- Carries a mini servo's torque from its last pinion to the horn, and turns the position sensor.
- Datum: output axis; z from the lower bearing's underside.
- Bearings: 4 × 8 × 2, turning outer ring, z 0–2; 6 × 10 × 2.5, turning inner ring, z 9.95–12.45.
- Pinion: 10 teeth, module 0.6, 25°, shift +0.2, 9.0 mm away on the side opposite the lead, z 2.1–6.3; ratio 2 : 1.
- Above the pinion a wheel comes within 3.2 mm of the axis, z 6.3–9.8.
- Side walls 6.65 mm from the axis, leaning in to 6.59 mm at z 6.
- Fixed stops, from radius 5.4 outward and z 6.3 upward, must allow 90° each way. Their faces lie 27° past square to the lead direction.
- Horn: 25-tooth, 6 mm spline, z 13.35–17.25, 2.6 mm tapping screw.
- Sensor shaft: Ø2, split, 1.5 mm over flats, z 1.8–4.8.
- Loads: 0.54 N m; 54 N sideways at the spline's tip.
- 20,000 a year.

Wheel, shaft and spline are one moulding, so the torque crosses no joint. The teeth decide for glass-filled nylon: I estimate about 80 MPa at their roots, to be tested. At the spline's root, round the 2 mm screw hole, 540 N mm / 32 mm³ gives only 17 MPa in shear.

The 20-tooth wheel is 12.9 mm across, which clears the walls by at least 0.14 mm. It is 5.8 mm high, more than the mesh needs, because its teeth run on down round the lower bearing. That leaves 1.18 mm between seat and tooth roots.

Above it the journal is 5.98 mm, slim enough to pass the neighbouring wheel. A stop lug 54° wide points to the lead at neutral, and is 3.5 mm high. Its width puts each face over a tooth. A 1.45 mm slot squeezes the sensor's split shaft, so it follows without play. One pin gate lies opposite the lug.

The model, in CadQuery:

```python
"""Output gear. Wheel, stop lug, journal and spline in one; z = 0 is the wheel's underside, 0.2 above the lower bearing's.

+y points to the lead at neutral. HEIGHT and the constants in _Z count from the servo's underside.
"""

import cadquery as cq
from math import acos, cos, pi, radians, sin, sqrt, tan

HEIGHT = 28.6
DRAFT = 0.6
DECK_Z = 13.9
INSIDE_R = 0.3
LEAD_IN = 0.3
SLIP = 0.02
END_PLAY = 0.05
SLOPE = tan(radians(DRAFT))
OUTPUT_CENTRES = 9
MESH_1_FACE, MESH_2_FACE, MESH_3_FACE, MESH_4_FACE = 0.9, 1.8, 3.5, 3.9
MODULE, PINION, WHEEL, SHIFT, THICKER, BACKLASH = 0.6, 10, 20, 0.2, -0.05, 0.03  # the fourth mesh: 90 N at stall
PRESSURE_ANGLE = 25
ADDENDUM = 0.95
DEDENDUM = 1.15
GEAR_GAP, THRUST_PLAY = 0.3, 0.1  # between wheels that overlap, and over the second and the output gear
HUB_H = 0.1
GATE_ROOM = 0.2
WHEEL_1_Z = DECK_Z + END_PLAY + HUB_H
WHEEL_2_Z = LOWER_BEARING_Z = WHEEL_1_Z + MESH_1_FACE + GEAR_GAP
WHEEL_4_Z = LOWER_BEARING_Z + GATE_ROOM
PINION_4_Z = WHEEL_2_Z + MESH_2_FACE + GEAR_GAP
WHEEL_4_H = PINION_4_Z + MESH_4_FACE - WHEEL_4_Z  # its teeth run on down round the lower bearing
WHEEL_3_Z = PINION_4_Z + MESH_4_FACE + GEAR_GAP
SEAT_Z = WHEEL_3_Z + MESH_3_FACE + GEAR_GAP / 2  # underside of the upper bearing
SPLINE_TEETH, SPLINE_D, SPLINE_ROOT_D, SPLINE_FLANK, SPLINE_TOP_Z = 25, 5.98, 5.5, 45, 32.5
HORN_HOLE_D, DISH_D, DISH_DEPTH = 2, 3.2, 0.1
HORN_HOLE_DEPTH, COLLAR_D, COLLAR_ANGLE = 8, 6.9, 60  # the collar is a sector, which never meets the third wheel
STOP_ANGLE, STOP_H = 27, 3.5  # half the lug's width, which stands each of its faces on a tooth, and its height
UPPER_BEARING, LOWER_BEARING = (6, 10, 2.5), (4, 8, 2)  # MR106 and MR84: bore, outside, width
RING = 0.5
RELIEF = 0.1
POT_PLAY = 0.1
POT_SHAFT_D = 2
POT_TANG = 1.5
POT_SOCKET_DEPTH, POT_SQUEEZE = 3, 0.05  # the output gear's slot squeezes the prongs, so that they drive without play


def turned(*points):
    """A round feature about the upright axis, from the radius and height of its half section."""
    return cq.Workplane("XZ").polyline(points).close().revolve(360, (0, 0, 0), (0, 1, 0))


def bore(d, mouth, end, lead_in=LEAD_IN):
    """A bore with a lead-in at its mouth."""
    step = lead_in if end > mouth else -lead_in
    return turned((0, mouth), (d / 2 + lead_in, mouth), (d / 2, mouth + step), (d / 2, end), (0, end))


def polar(radius, angle):
    return radius * cos(angle), radius * sin(angle)


def tang(z, d, across):
    """A round section between two flats."""
    x, y = sqrt(d**2 - across**2) / 2, across / 2
    return (
        cq.Workplane("XY", origin=(0, 0, z))
        .moveTo(-x, -y)
        .lineTo(x, -y)
        .threePointArc((d / 2, 0), (x, y))
        .lineTo(-x, y)
        .threePointArc((-d / 2, 0), (-x, -y))
        .close()
    )


def sector(z, radius, angle):
    """A sector that reaches angle to each side of the way to the cable end."""
    left, right = radians(90 + angle), radians(90 - angle)
    return (
        cq.Workplane("XY", origin=(0, 0, z))
        .moveTo(0, 0)
        .lineTo(*polar(radius, right))
        .threePointArc((0, radius), polar(radius, left))
        .close()
    )


def teeth(count, shift, thicker, first):
    """Involute teeth; the first points at the angle first. Each root is one round, tangent to both flanks, and clears the mating tips."""
    pressure, step = radians(PRESSURE_ANGLE), 2 * pi / count
    pitch = MODULE * count / 2
    base, tip, root = pitch * cos(pressure), pitch + MODULE * (ADDENDUM + shift), pitch - MODULE * (DEDENDUM - shift)
    involute = lambda angle: tan(angle) - angle
    slant = lambda r: acos(min(1, base / r))
    half = lambda r: (pi / 2 + 2 * shift * tan(pressure) + thicker - BACKLASH / MODULE / 2) / count + involute(pressure) - involute(slant(r))

    def bottom(r):
        """The radius that the round reaches if it leaves the flanks at r."""
        gap = step / 2 - half(r)
        return r * (cos(gap) - sin(gap) * tan(pi / 4 - (gap + slant(r)) / 2))

    foot = min((root + MODULE * k / 100 for k in range(100)), key=lambda r: abs(bottom(r) - root))
    flank = [foot + (tip - foot) * (k / 5) ** 1.5 for k in range(6)]
    sketch = cq.Workplane("XY").moveTo(*polar(foot, radians(first) - half(foot)))
    for k in range(count):
        at = radians(first) + k * step
        sketch = (
            sketch.spline([polar(r, at - half(r)) for r in flank[1:]], includeCurrent=True)
            .lineTo(*polar(tip, at + half(tip)))
            .spline([polar(r, at + half(r)) for r in flank[-2::-1]], includeCurrent=True)
            .threePointArc(polar(root, at + step / 2), polar(foot, at + step - half(foot)))
        )
    return sketch.close()


def serration(z, inset):
    """The spline's section, smaller by inset where it is drafted."""
    step, tip, root = 2 * pi / SPLINE_TEETH, SPLINE_D / 2 - inset, SPLINE_ROOT_D / 2 - inset
    run = (tip - root) * tan(radians(SPLINE_FLANK)) / tip
    land = step / 4 - run / 2
    tooth = ((root, -land - run), (tip, -land), (tip, land), (root, land + run))
    points = [polar(r, k * step + angle) for k in range(SPLINE_TEETH) for r, angle in tooth]
    return cq.Workplane("XY", origin=(0, 0, z)).polyline(points).close()


wheel_shift = OUTPUT_CENTRES / MODULE - (PINION + WHEEL) / 2 - SHIFT
wheel_tip_d = MODULE * (WHEEL + 2 * (ADDENDUM + wheel_shift))
collar, spline, top = SEAT_Z - THRUST_PLAY - WHEEL_4_Z, HEIGHT - WHEEL_4_Z, SPLINE_TOP_Z - WHEEL_4_Z
journal_r, seat_d, seat_h = (UPPER_BEARING[0] - SLIP) / 2, LOWER_BEARING[1] + SLIP, LOWER_BEARING[2] - GATE_ROOM

# The wheel, with a gap toward its pinion, and the journal
gear = teeth(WHEEL, wheel_shift, -THICKER, -90 + 180 / WHEEL).extrude(WHEEL_4_H)
gear = gear.union(
    turned((0, WHEEL_4_H), (journal_r + (collar - WHEEL_4_H) * SLOPE, WHEEL_4_H), (journal_r, collar), (journal_r, spline), (0, spline))
)
gear = (
    gear.edges("%CIRCLE")
    .filter(lambda e: abs(e.Center().z - WHEEL_4_H) < SLIP and e.Length() > COLLAR_D)
    .fillet(INSIDE_R)
)

# The spline, with a chamfered end
sections = [serration(spline, 0), serration(top, (top - spline) * SLOPE / sin(radians(SPLINE_FLANK)))]
gear = gear.union(cq.Workplane(obj=cq.Solid.makeLoft([s.val() for s in sections], True)))
gear = gear.cut(
    turned((SPLINE_D / 2 - LEAD_IN, top), (SPLINE_D / 2 + LEAD_IN, top), (SPLINE_D / 2 + LEAD_IN, top - 2 * LEAD_IN))
)

# The collar under the upper bearing's inner ring, and the stop lug: both toward the cable at neutral
gear = gear.union(sector(WHEEL_4_H, COLLAR_D / 2, COLLAR_ANGLE).extrude(collar - WHEEL_4_H, taper=DRAFT))
gear = gear.union(sector(WHEEL_4_H, wheel_tip_d / 2 - END_PLAY, STOP_ANGLE).extrude(STOP_H, taper=DRAFT))

# Hole for the horn's screw, in a shallow dish
gear = gear.cut(bore(DISH_D - DISH_DEPTH, top, top - DISH_DEPTH, DISH_DEPTH / 2))
gear = gear.cut(
    turned(
        (0, top),
        (HORN_HOLE_D / 2, top),
        (HORN_HOLE_D / 2 - HORN_HOLE_DEPTH * SLOPE, top - HORN_HOLE_DEPTH),
        (0, top - HORN_HOLE_DEPTH),
    )
)

# Seat of the lower bearing
gear = gear.cut(bore(seat_d, 0, seat_h))
gear = gear.cut(cq.Workplane("XY", origin=(0, 0, seat_h)).circle(seat_d / 2 - RING).extrude(RELIEF))

# The slot that drives the potentiometer: tight on the flats, free along them, and flared so that it turns the shaft into line
mouth, slot_l, slot_w = seat_h + RELIEF, POT_SHAFT_D + POT_PLAY, POT_TANG - POT_SQUEEZE
gear = gear.cut(tang(mouth, slot_l, slot_w).extrude(POT_SOCKET_DEPTH))
flare = [tang(mouth, slot_l + 2 * LEAD_IN, slot_w + 2 * LEAD_IN), tang(mouth + 2 * LEAD_IN, slot_l, slot_w)]
gear = gear.cut(cq.Workplane(obj=cq.Solid.makeLoft([s.val() for s in flare], True)))

result = gear
```
